This piece ends a clamped column of ceramic blocks in a 10 kV surge arrester and is its outdoor terminal. One pattern serves both ends. Heights run inwards from the outer face.

- At 0: a lug or bracket lies on a bare flat at least 28 mm across. An M8 bolt enters up to 16 mm and is tightened to 15 N m. No water may pass inwards.
- From 0 to 7: a 33 mm neck. A mould shuts on its first millimetre and rubber bonds to the rest.
- From 7 inwards: wound tape, 47 mm outside, must grip the piece against 7.7 kN pulling outwards, 40 N m of bending and the bolt's torque.
- From 22 to 25: a sleeve of 42 mm bore.
- At 25: a flat face meets a 42 mm disc, or ring pads 22 to 31.5 mm across.
- Current: 10 kA surges. It should also draw heat from the ceramic.
- Quantity: 40,000 a year.

The piece must carry current and heat, and hold 7.7 kN without glue. Aluminium 6061-T6 does all three and turns well from bar.

The tape is pulled into a groove 27 mm across and 7 wide, behind a 6 mm flange. Its roots have 2 mm radii and its edges 1 mm, so that the tape follows the surface without being cut. Between those radii the flange offers about 500 mm², so the tape bears at 15 MPa, plus 10 from bending. A straight knurl on the neck, from 7 to 12 mm, takes the bolt's torque.

The M8 hole is blind. Its thread runs to 20 mm and its drill to 22, and the point leaves 1.8 mm of solid metal as the seal. At the groove 9.5 mm of wall remain round the thread, 520 mm² for the current. A 0.5 mm chamfer leaves the outer face 32 mm across, and a 9.5 mm countersink leads the bolt in.

CAD program (CadQuery, mm):

```python
"""Electrode."""

from math import radians, tan
import cadquery as cq

COLUMN_D = 42
CHAMFER = 0.5
NECK_D = 33
ELECTRODE_H, FLANGE_H = 25, 6
GROOVE_D, GROOVE_W, GROOVE_R, EDGE_R = 27, 7, 2, 1
GROOVE_Z = ELECTRODE_H - FLANGE_H - GROOVE_W
THREAD_D = 8
MOUTH_D = 9.5
THREAD_DEPTH, DRILL_D, DRILL_DEPTH, DRILL_ANGLE = 20, 6.8, 22, 140
DRILL_POINT = DRILL_D / 2 / tan(radians(DRILL_ANGLE / 2))


def electrode_body():
    """Neck, groove and flange: the wrap pulls on the flange, and takes bolt torque from a knurl on the neck, which is not modelled."""
    return (
        cq.Workplane("XZ")
        .lineTo(NECK_D / 2 - CHAMFER, 0)
        .lineTo(NECK_D / 2, CHAMFER)
        .lineTo(NECK_D / 2, GROOVE_Z - EDGE_R)
        .tangentArcPoint((-EDGE_R, EDGE_R))
        .tangentArcPoint((-GROOVE_R, GROOVE_R))
        .lineTo(GROOVE_D / 2, ELECTRODE_H - FLANGE_H - GROOVE_R)
        .tangentArcPoint((GROOVE_R, GROOVE_R))
        .lineTo(COLUMN_D / 2 - EDGE_R, ELECTRODE_H - FLANGE_H)
        .tangentArcPoint((EDGE_R, EDGE_R))
        .lineTo(COLUMN_D / 2, ELECTRODE_H - CHAMFER)
        .lineTo(COLUMN_D / 2 - CHAMFER, ELECTRODE_H)
        .lineTo(0, ELECTRODE_H)
        .close()
        .revolve(360, (0, 0), (0, 1))
    )


drill = (
    cq.Workplane("XZ")
    .polyline([(0, 0), (DRILL_D / 2, 0), (DRILL_D / 2, DRILL_DEPTH), (0, DRILL_DEPTH + DRILL_POINT)])
    .close()
    .revolve(360, (0, 0), (0, 1))
)

electrode = (
    electrode_body()
    .faces("<Z")
    .workplane()
    .cskHole(THREAD_D, MOUTH_D, 90, depth=THREAD_DEPTH)
    .cut(drill)
)

result = electrode
```
